The line guide of a fishing reel is moved by a worm that turns inside an aluminium guard tube. A bearing is wanted for each end of the worm, the same part at both.

- Tube: 6.0 mm bore, 8 mm outside.
- Worm: hardened steel with 3.95 mm journals. Next to each journal is a 5.5 mm shoulder, 3.1 mm inside the tube's end.
- The bearing also takes the worm's end thrust, 5 N either way.
- Beyond the tube there is 2 mm of room at one end. At the other, the tube stands in an 8 mm hole that goes 0.6 mm deeper.
- The worm turns at about a fifth of the spool's speed, with salt water, sand and little grease.
- It must stay in place without glue.
- 6,000 a year.

Speed and load are low, and water gets in, so a plain plastic bush does better here than a ball bearing that could rust. I mould it in acetal, which runs on hardened steel almost dry.

The body is 6.08 mm across for the 6.0 mm tube, so it holds by its press fit; a taper over the last 0.4 mm starts it. The bore is 4.1 mm. Even if it closed by the full 0.08 mm of the press, it would still be 0.07 mm wider than the journal.

It reaches 3 mm into the tube, which leaves 0.1 mm to the worm's shoulder, and its inner end takes the thrust. A flange 7.6 mm across and 0.6 mm thick stops it at the right depth and just fills the 0.6 mm of hole beyond the tube. The wall is 1 mm, close enough to the flange to mould evenly.

The model, in FreeCAD:

```python
"""Worm bush."""

import FreeCAD as App
import Part
from FreeCAD import Vector

BUSH_L = 3
BUSH_FLANGE = 0.6

# corners (radius, z), revolved about the Z axis
corners = [
    (2.05, -BUSH_FLANGE),
    (3.8, -BUSH_FLANGE),
    (3.8, 0),
    (3.04, 0),
    (3.04, BUSH_L - 0.4),
    (2.8, BUSH_L),
    (2.05, BUSH_L),
]
points = [Vector(r, 0, z) for r, z in corners]
profile = Part.Face(Part.makePolygon(points + points[:1]))
result = profile.revolve(Vector(0, 0, 0), Vector(0, 0, 1), 360)

Part.show(result)
```
